An alternator loses 10 kW as heat, and a fan on its own shaft has to draw the cooling air through it. With the air 25 K warmer at the end, that takes about 10,000 / (1,100 × 25) = 0.36 m³/s.

Positions count along the shaft from the engine's face. The steel shaft turns at 1,800 rpm. It has a seat of 75.09 mm from 70 to 130, a shoulder at 130 and a groove for a retaining ring just before 70. Air arrives along the shaft from the shoulder's side. It leaves outward, through windows between 30 and 120 in a housing with a bore of 384 mm. The rotor is put in through this bore with the fan already on it.

The shaft carries the rotor in a 2 mm air gap, so the fan has to run true and balanced. It works in outside air that the windings have warmed. We'll order 1,000 a year.

Air comes in along the shaft and leaves outward, so this is a radial fan: a 7 mm back plate on the engine's side with 11 straight vanes, 48 mm high. The outside is 370 mm, which leaves 7 mm in the housing. The rim runs at 188.5 × 0.185 = 35 m/s. The air flow is still to be tested.

Aluminium keeps the stress from its own speed low, about 2,700 × 35² = 3.3 MPa. It does grow more than the steel shaft. The bore is shrunk on with 0.09 mm, and when both are 60 K warmer about 0.05 mm of that is gone. The hub therefore fills the whole 60 mm between shoulder and retaining ring, so the fan can't wander.

The vanes taper from 7 mm at the plate to 4.5 at their edge, and the hub tapers too, so a sand casting's pattern draws straight out. After casting, the fan is turned, bored and balanced.

The model, in CadQuery:

```python
"""Alternator fan."""

import cadquery as cq

BLOWER, BLOWER_D, BLOWER_T, BLOWER_HUB, VANES = (70, 130), 370, 7, 110, 11
SEAT_FAN = 75


def outline(points):
    """Sketch of a closed outline; a third number rounds that corner."""
    corners = [p[:2] for p in points]
    sketch = cq.Sketch().polygon([*corners, corners[0]])
    for p in points:
        if len(p) > 2 and p[2]:
            corner = cq.selectors.NearestToPointSelector((*p[:2], 0))
            sketch.vertices(corner).fillet(p[2]).reset()
    return sketch


def turned(profile):
    """Revolves a profile of (radius, length) about the Z axis."""
    return cq.Workplane("XZ").placeSketch(outline(profile)).revolve(360, (0, 0, 0), (0, 1, 0))


(back, end), plate, hub, rim = BLOWER, BLOWER[0] + BLOWER_T, BLOWER_HUB / 2, BLOWER_D / 2
flank = [(7, back), (7, plate), (3.5, plate, 3), (2.25, end - 5)]

vane = (
    cq.Workplane("YZ", origin=(95, 0, 0))
    .placeSketch(outline([*flank, *[(-y, *more) for y, *more in flank[::-1]]]))
    .extrude(rim - 95)
)
vane = vane.intersect(
    turned([(100, back), (100, plate), (105, plate, 3), (106.5, end), (rim - 5.5, end), (rim - 4, plate, 3), (rim - 0.5, plate), (rim - 0.5, back)])
)

result = turned([(SEAT_FAN / 2, back), (rim, back), (rim, plate), (hub + 3, plate, 6), (hub, end), (SEAT_FAN / 2, end)])
for k in range(VANES):
    result = result.union(vane.rotate((0, 0, 0), (0, 0, 1), 360 * k / VANES))
```
